Two stiff copper air lines run along a robot hand and must turn the corner toward an air-driven wrist. A small junction on top of the wrist's mounting plate should take the strain and make the turn.

- The plate's top is 126 mm wide and 23 mm deep, front to back. It has two M5 threads, 20 mm to each side of the middle and 11.5 mm from the back.
- Seen from the front, both lines arrive from the right, and both leave forward.
- The lines are 4 mm tube on M5 push-in fittings, 8 mm across flats, with 4 mm of thread.
- Air is at 5 bar, and the two lines must never connect.
- Hot castings pass nearby, and spray falls on it.

One per machine, 40 machines a year.

Two bought elbows would turn the air but hold nothing. A block of 6061 aluminium, 56 × 24 × 32 mm, does both and needs only drilling and tapping after milling.

The two passages must cross in plan without meeting, so I put them at different heights, 7 and 17 mm above the seat. Each is a 4.2 mm hole from the right that meets one from the front. Between the levels 5.8 mm of metal remains. The 10 mm step also lets two 8 mm fittings sit one above the other on the right face.

The outlets are 14 mm apart sideways as well, so a spanner reaches both.

The two screws pass down near the back, in counterbores 2 mm deep. The inlets lie 21 mm from the back face, clear in front of the screw holes. The block therefore overhangs the plate by 9 mm.

The part in OpenSCAD (millimetres):

```openscad
// Manifold.
//
// The origin is at the middle of the seat's back edge: y points up, z forward, and x to the right as seen from the front.

$fn = 96;
eps = 0.01;

M5_PITCH = 0.8;
M5_CLEAR = 5.5;
M5_COUNTERBORE = 9.5;
NOSE_L = 106;
PLATE_AT = NOSE_L / 2;
NECK_AT = 76;
MANIFOLD = [56, 24, 32];
MANIFOLD_PORTS = [[-7, 17], [7, 7]];
MANIFOLD_INLET_Z = 21;
MANIFOLD_SCREW_X = [-20, 20];
MANIFOLD_SUNK = 2;
PORT_D = 4.2;

x = MANIFOLD[0];
y = MANIFOLD[1];
length = MANIFOLD[2];

// A round hole down along -z from the face at z = 0.
module drilled(d, depth) {
    translate([0, 0, -depth])
        cylinder(d = d, h = depth + eps);
}

// A drilled port with a thread at its mouth for a screw that enters so far.
module port(depth, engaged = 4) {
    drilled(PORT_D, depth);
    drilled(5, ceil(engaged + 1.6 * M5_PITCH));
}

module counterbored(depth, sunk) {
    drilled(M5_COUNTERBORE, sunk);
    drilled(M5_CLEAR, depth + eps);
}

difference() {
    translate([-x / 2, 0, 0])
        cube([x, y, length]);

    for (p = MANIFOLD_PORTS) {
        // outlet
        translate([p[0], p[1], length])
            port(length - MANIFOLD_INLET_Z + 4);
        // inlet
        translate([x / 2, p[1], MANIFOLD_INLET_Z])
            rotate([0, 90, 0])
                port(x / 2 - p[0] + 4);
    }

    for (screw_x = MANIFOLD_SCREW_X)
        translate([screw_x, y, (NECK_AT - PLATE_AT) / 2])
            rotate([-90, 0, 0])
                counterbored(y, MANIFOLD_SUNK);
}
```
